The outer roller of the robot's intake hangs between two plastic arms, which rock together on a common hinge line when a pipe pushes the roller back. The drive belt is on one side only, so one arm tends to lag. I want a cross-piece that makes them move as one; one a year.

The arms' inner faces are 610 mm apart, and each arm is 6 mm thick. Screws can come through them wherever you like. Near one arm the piece has to pass through the loop of the roller's belt, where 32 mm is free between the runs. Along the arm it must stay 22 mm clear of the roller's axis, as the belt's pulley there is 41 mm across its flanges. Pipes pass on one side of the arms, so keep it slim that way. Reckon with a knock of 100 N in the middle from a pipe or another robot.

To keep the arms together the piece must resist twisting as well as bending, and its ends must not turn in the arms. So each end gets two M5 screws, 18 mm apart, and not one in the middle.

That spacing wants a flat section. I take 30 x 10 mm 6061 bar, which lies nearly flat along the arms, out of the pipe's path, and goes through the belt's loop. It is bought in that section, so it only needs sawing to 610 mm and tapping in a jig, 12 mm deep.

With 100 N in the middle, on the weak side, bending is 15 N m. The modulus is 500 mm³, so the stress is 30 MPa and the bar gives less than 3 mm even with free ends. In torsion it yields about 0.2° for each newton metre, so the lagging arm follows closely.

A tube would be lighter, but would need end plugs for the screws.

CAD program (build123d, mm):

```python
"""Kicker bar."""

from functools import cache
from math import cos, radians, sin
from build123d import *

NO_10 = 4.83
THREAD_PITCH = {3: 0.5, 4: 0.7, NO_10: 0.794, 5: 0.8, 6: 1.0, 16: 1.0, 22: 1.5}
ON_BASE = (Align.CENTER, Align.CENTER, Align.MIN)


def polar(radius, angle, centre=(0, 0)):
    return centre[0] + radius * cos(radians(angle)), centre[1] + radius * sin(radians(angle))


def circle_of(count, diameter, first=0, centre=(0, 0)):
    return [polar(diameter / 2, first + 360 * k / count, centre) for k in range(count)]


KICKER_W = 305
BAR_W = 30
BAR_T = 10


def drilled(point, way, diameter, depth):
    add(Solid.make_cylinder(diameter / 2, depth, Plane(point, z_dir=way)), mode=Mode.SUBTRACT)


def tapped(point, way, size, depth):
    """A blind thread, with the core hole three pitches deeper."""
    drilled(point, way, size, depth)
    drilled(point, way, size - THREAD_PITCH[size], depth + 3 * THREAD_PITCH[size])


@cache
def make_kicker_bar():
    with BuildPart() as bar:
        Box(BAR_W, BAR_T, 2 * KICKER_W, align=ON_BASE)
        for x, y in circle_of(2, 18):
            tapped((x, y, 0), Z, 5, 12)
            tapped((x, y, 2 * KICKER_W), -Z, 5, 12)
    return bar.part


Z = Vector(0, 0, 1)

result = make_kicker_bar()
```
